- Swings a prism into and out of a stage light's beam, and stops itself at both ends, as there is no sensor.
- Datum: the motor's shaft, seen from the light's front. The beam's axis lies 45 mm away at 0°; angles run anticlockwise.
- Motion: from 0° (prism in the beam) to 50° (out). The beam's opening is 36 mm wide.
- Prism: glass, 34 mm across, up to 6 mm thick, about 9 g, bonded on its flat face. As much of it as possible must stay clear.
- Hub: 16 mm across, with a 7 mm spigot 1 mm high and three M2 threads on an 11.5 mm circle, 120° apart.
- Fixed post for the stop: 7.1 mm across, 22.9 mm from the shaft, at 214°.
- Motor: 0.047 N m at most.
- Hot, dry air.
- Quantity: 2,000 a year.

One flat plate can hold the prism and form both stops. I laser-cut it from 1.5 mm aluminium, which is light for the small motor; the prism alone needs 0.09 N × 45 mm = 0.004 N m.

The prism lies on a ring with a 30 mm hole, so 2 mm all round carries the bond. The ring is 38 mm across. Swung out by 50°, its centre is 2 × 45 × sin 25° = 38 mm from the beam's, so its edge clears the 36 mm opening by 1 mm.

A 12 mm wide arm leads to a 19 mm disc on the hub, with a hole for the spigot and three for screws.

Beyond the hub the tail is a fork that straddles the post. The gap is 68° wide: 50° of swing and 18° for the post itself. The motor drives a horn against the post to find its zero, with 0.047 N m / 22.9 mm = 2 N. The horns reach out to 26 mm, past the post's centre.

CAD program (CadQuery, mm):

```python
"""Prism arm. The shaft is the origin, z = 0 lies on the hub and +z points to the light's front. The prism lies toward -y, which is the brief's 0° while it is in the beam.
BEZEL_SCREW (the fixed post, on the -x side) and PRISM_PIVOT (the shaft) are measured from the beam's axis."""

import math
import cadquery as cq

BEZEL_SCREW = (61, 23)
PANEL_T = 1.5
M2_CLEAR = 2.4
STANDOFF_D = {3: 4.2, 4: 7.1}                          # outside diameter of an M3 and an M4 standoff; the fixed post is an M4 one
HUB_D = 16
HUB_SPIGOT = 7
HUB_PCD = 11.5
HUB_ANGLES = (60, 180, 300)
PRISM_ARM, PRISM_PIVOT, PRISM_SWING, PRISM_D = 45, 148, 50, 34
FORK_ROOT, FORK_R, FORK_HORN = 18, 26, 14              # the arm's tail straddles a bezel post, its stop at both ends


def polar(r, angle):
    return r * math.cos(math.radians(angle)), r * math.sin(math.radians(angle))


HUB_SCREWS = [polar(HUB_PCD / 2, a) for a in HUB_ANGLES]
PRISM_AT, PRISM_TURN = polar(PRISM_ARM, PRISM_PIVOT), PRISM_PIVOT - 90 + PRISM_SWING

post = cq.Vector(-BEZEL_SCREW[0], BEZEL_SCREW[1]) - cq.Vector(*PRISM_AT)
middle, half = math.degrees(math.atan2(post.y, post.x)) - PRISM_TURN, math.degrees(math.asin((STANDOFF_D[4] / 2 + 0.02) / post.Length))
first, last = middle - half, middle + PRISM_SWING + half


def wedge(more):
    points = [(0, 0), polar(2 * FORK_R, first - more), polar(2 * FORK_R, last + more)]
    return cq.Workplane("XY").polyline(points).close().extrude(PANEL_T)


fork = (
    cq.Workplane("XY").circle(FORK_R).extrude(PANEL_T)
    .cut(wedge(0))
    .union(cq.Workplane("XY").circle(FORK_ROOT).extrude(PANEL_T))
    .intersect(wedge(FORK_HORN))
)
hub_holes = (
    cq.Workplane("XY")
    .circle(HUB_SPIGOT / 2 + 0.05)
    .pushPoints(HUB_SCREWS).circle((M2_CLEAR - 0.2) / 2)
    .extrude(PANEL_T)
)
arm = (
    fork
    .union(cq.Workplane("XY").circle(HUB_D / 2 + 1.5).extrude(PANEL_T))
    .union(cq.Workplane("XY").center(0, -PRISM_ARM / 2).rect(12, PRISM_ARM).extrude(PANEL_T))
    .union(cq.Workplane("XY").center(0, -PRISM_ARM).circle((PRISM_D + 4) / 2).extrude(PANEL_T))
    .cut(cq.Workplane("XY").center(0, -PRISM_ARM).circle((PRISM_D - 4) / 2).extrude(PANEL_T))
    .cut(hub_holes)
)

result = arm
```
